Purpose: press the flange of a rubber bellows onto the floor of a mower's housing, so that no water passes.

Take the bellows' axis as centre and the faces of the six screw posts as height zero. The posts stand on radius 51 mm, every 60 degrees from 0, for 3.5 mm screws. The flange reaches from radius 34.7 to 47 mm. It is 2 mm thick and lies at −1.5 on a seat that reaches only from radius 43.5 to 46 mm, where it ends up squeezed by a quarter; count on about 1 MPa in the rubber.

A cup of 66 mm diameter slides up and down through the middle. At 270 degrees, midway between two posts, a turning sleeve comes within 52 mm of the axis. Parts above come down to +3.5 between the posts.

The ring sits inside the housing, where some damp must be expected. 20,000 a year.

A flat ring is enough, because the posts set the squeeze and the ring only has to stay flat between them. It is blanked from 2.5 mm DC01 steel, holes and outline in one stroke, and zinc-plated against the damp.

The rubber pushes with about 1 MPa over the seat's 2.5 mm width, or 2.5 N/mm. The screws stand 51 mm apart and outside the seat, so the ears may tilt a little. Over that span, free to turn at both ends, a section with 16 mm⁴ bends 5 × 2.5 × 51⁴ / (384 × 210,000 × 16) = 0.07 mm. That is little beside the 0.5 mm squeeze. The thickness also stays under the 3.5 mm of headroom.

A plain round ring that covered the screws would reach 57 mm and hit the turning sleeve at 52. So the outline stays near 47.5 mm and grows a 12 mm wide ear at each post. The 70.4 mm bore leaves 2.2 mm round the sliding cup and still covers nearly the whole flange.

The part in build123d (millimetres):

```python
"""Clamp ring."""

import math
from build123d import *

BOOT_FLANGE = 47
BOOT_SCREW_R = 51
BOOT_SCREWS = 6
CLAMP_BORE, CLAMP_T, CLAMP_EAR = 70.4, 2.5, 12
CLEAR = {2.9: 3.3, 3.5: 4, 4.2: 4.7}


def tan(degrees):
    return math.tan(math.radians(degrees))


def polar(radius, degrees, centre=(0, 0)):
    return centre[0] + radius * math.cos(math.radians(degrees)), centre[1] + radius * math.sin(math.radians(degrees))


def ring(outline, z, radius=0.0):
    """A level wire through the corners of an outline, rounded by one radius or by one for each corner."""
    p, edges = [Vector(x, y, z) for x, y in outline], []
    if not radius:
        return Wire.make_polygon(p)
    corners = []
    for a, b, c, r in zip(p[-1:] + p, p, p[1:] + p[:1], radius if isinstance(radius, list) else [radius] * len(p)):
        u, v = (a - b).normalized(), (c - b).normalized()
        half = math.acos(u.dot(v)) / 2
        corners.append((b + u * (r / math.tan(half)), b + (u + v).normalized() * (r / math.sin(half) - r), b + v * (r / math.tan(half))))
    for corner, following in zip(corners, corners[1:] + corners[:1]):
        edges += [Edge.make_three_point_arc(*corner), Edge.make_line(corner[2], following[0])]
    return Wire(edges)


def boot_angles():
    return [360 / BOOT_SCREWS * k for k in range(BOOT_SCREWS)]


def clamp_outline():
    """The corners (x, y, radius) of the clamp ring, which has an ear at each screw."""
    tip, half, step = BOOT_SCREW_R + CLAMP_EAR / 2, CLAMP_EAR / 2, 360 / BOOT_SCREWS
    corner, root = BOOT_FLANGE + 0.5, BOOT_FLANGE + 0.5 - half * tan(10)
    sector = [(root, -half - 1, 3), (tip, -half, 5), (tip, half, 5), (root, half + 1, 3), *((*polar(corner + 0.3, step * k / 3), 30) for k in (1, 2))]
    return [(*polar(math.hypot(x, y), math.degrees(math.atan2(y, x)) + angle), r) for angle in boot_angles() for x, y, r in sector]


corners = clamp_outline()
with BuildPart() as clamp:
    with BuildSketch():
        add(Face(ring([corner[:2] for corner in corners], 0, [corner[2] for corner in corners])))
        with PolarLocations(BOOT_SCREW_R, BOOT_SCREWS):
            Circle(CLEAR[3.5] / 2, mode=Mode.SUBTRACT)
        Circle(CLAMP_BORE / 2, mode=Mode.SUBTRACT)
    extrude(amount=CLAMP_T)

result = clamp.part
```
